- A spacer that carries a tray rack's load past the plastic skin of a robot's hand, so that the skin is never clamped.
- Datum: top face of a 5 mm steel pad inside the palm, on the screw's axis.
- Below: the pad, tapped M5.
- Above: a 4 mm stainless plate with a 5.5 mm hole; its underside must lie at z = 13.5.
- Round it: a 3 mm ABS skin with a 10.5 mm hole, which it must not touch.
- Through it: an M5 × 25 screw, clamping with up to 5 kN.
- Added load: 850 N downwards, when someone leans on the trays.
- Indoors, wiped with wet cloths.
- Eight per robot, so 2,400 a year.

Clamping force and leaning load both press on this spacer, so it must be metal. It is turned from stainless steel 303 bar, drilled and parted off in one go. That is quick at 2,400 a year, as 303 is a grade made for turning. Aluminium 6061-T6 cuts faster still and doesn't rust, but it would corrode against the stainless plate and screw where wet cloths leave water under the plate. The pad below is of plain steel, and is painted against that water.

The outside is 10 mm, which leaves 0.25 mm all round in a 10.5 mm hole when the sleeve is centred. The bore is 5.5 mm for the M5 screw, so the sleeve can shift 0.25 mm on it, and would then touch the skin. The skin's designer is therefore asked to drill the hole 11.5 mm instead of 10.5 mm, which leaves 0.5 mm even then; the plate covers it. The length, 13.5 mm, is set by the plate's height.

The 0.3 mm chamfers reduce the end faces to rings of 9.4 and 6.1 mm, or 40 mm². With 5,850 N on them the pressure is 146 MPa, about three quarters of the stainless steel's yield of at least 190 MPa. Both ends have the same chamfers, so the sleeve can go in either way up.

CAD program (CadQuery, mm):

```python
"""Palm sleeve, turned from stainless steel 303."""

import math
import cadquery as cq

PALM_Z = 926
TUBE_D = 25
FOREARM_Z = 900
SADDLE_SLOT = 20
SADDLE_RISE = math.sqrt(TUBE_D**2 - SADDLE_SLOT**2) / 2  # the pad's slot straddles the arm's tube; the pad's underside lies this far above the tube's axis
PALM_PAD_T = 5
PALM_PAD_TOP = FOREARM_Z + SADDLE_RISE + PALM_PAD_T
SLEEVE_D, SLEEVE_L = 10, PALM_Z - PALM_PAD_TOP
CLEAR = {3: 3.4, 4: 4.5, 5: 5.5, 6: 6.6, 8: 9}

edge = 0.3

result = (
    cq.Workplane("XY")
    .circle(SLEEVE_D / 2)
    .circle(CLEAR[5] / 2)
    .extrude(SLEEVE_L)
    .faces("|Z")
    .edges()
    .chamfer(edge)
)
```
